Users switch the printer on with a thumb slide on the top of the case. Design the piece they touch.

It sits on the lever of a bought slide switch. With the datum at the centre of the lever's top, the lever is 4 mm long in x and 3 mm wide in y, and the switch body's top lies at z −4. The lever travels 4 mm along x. The case above has its underside at z −1.5 and its top at z 0.5, with a window 17.8 × 10.8 mm, centred on the middle of the travel. The slide must not rattle, and must not come out if someone picks at it. Dry indoor use, 50,000 a year.

The body is 13.2 × 10.2 mm at its foot, which leaves 0.3 mm to the window at both ends of the travel and along the sides. It stands 1.1 mm above the case, and three cross ridges add another 0.5 mm for the thumb to push against.

A pocket 3.94 × 2.94 mm, 3 mm deep, presses lightly on the lever, so there is no rattle. The press fit isn't trusted to hold the slide in. For that a 1 mm flange, 17 × 12.6 mm, lies 0.5 mm under the case and overlaps the window by 0.9 mm along each long side. Its lower face stays 1 mm clear of the switch.

I mould it in ABS, and 4° of draft lets the body out of the tool. Two more pockets beside the lever's keep the walls thin at its ends in x, but not along its long sides. With those alone, two solid lumps, 6.4 × 3.6 mm and 4.6 mm high, would stand there, and the top, 1.6 mm thick elsewhere, would sink over them. So each long side has a pocket of its own, 4 mm in x, 1 mm in y and 3 mm deep, centred 3.2 mm from the lever's centre in y; that leaves walls of 1.2 to 1.4 mm.

The model, in CadQuery:

```python
"""Power slide."""

import cadquery as cq

DRAFT = 1

# z = 0 is the top of the switch's lever
body = (
    cq.Workplane("XY", origin=(0, 0, -2))
    .placeSketch(cq.Sketch().rect(13.2, 10.2).vertices().fillet(2))
    .extrude(3.6, taper=4)
)

# captive under the case
flange = (
    cq.Workplane("XY", origin=(0, 0, -3))
    .rect(17, 12.6)
    .extrude(1)
    .edges("|Z")
    .fillet(1.5)
)

lever = cq.Workplane("XY", origin=(0, 0, -3)).rect(3.94, 2.94).extrude(3)

pockets = (
    cq.Workplane("XY", origin=(0, 0, -3))
    .pushPoints([(s * 4.2, 0) for s in (-1, 1)])
    .rect(2, 7)
    .extrude(3, taper=DRAFT)
)

# against sink marks over the lever's long sides
long_side_pockets = (
    cq.Workplane("XY", origin=(0, 0, -3))
    .pushPoints([(0, s * 3.2) for s in (-1, 1)])
    .rect(4, 1)
    .extrude(3, taper=DRAFT)
)

ribs = (
    cq.Workplane("XY", origin=(0, 0, 1.6))
    .pushPoints([(x, 0) for x in (-3, 0, 3)])
    .rect(1.4, 7.5)
    .extrude(0.5, taper=10)
)

result = body.union(flange).cut(lever).cut(pockets).cut(long_side_pockets).union(ribs)
```
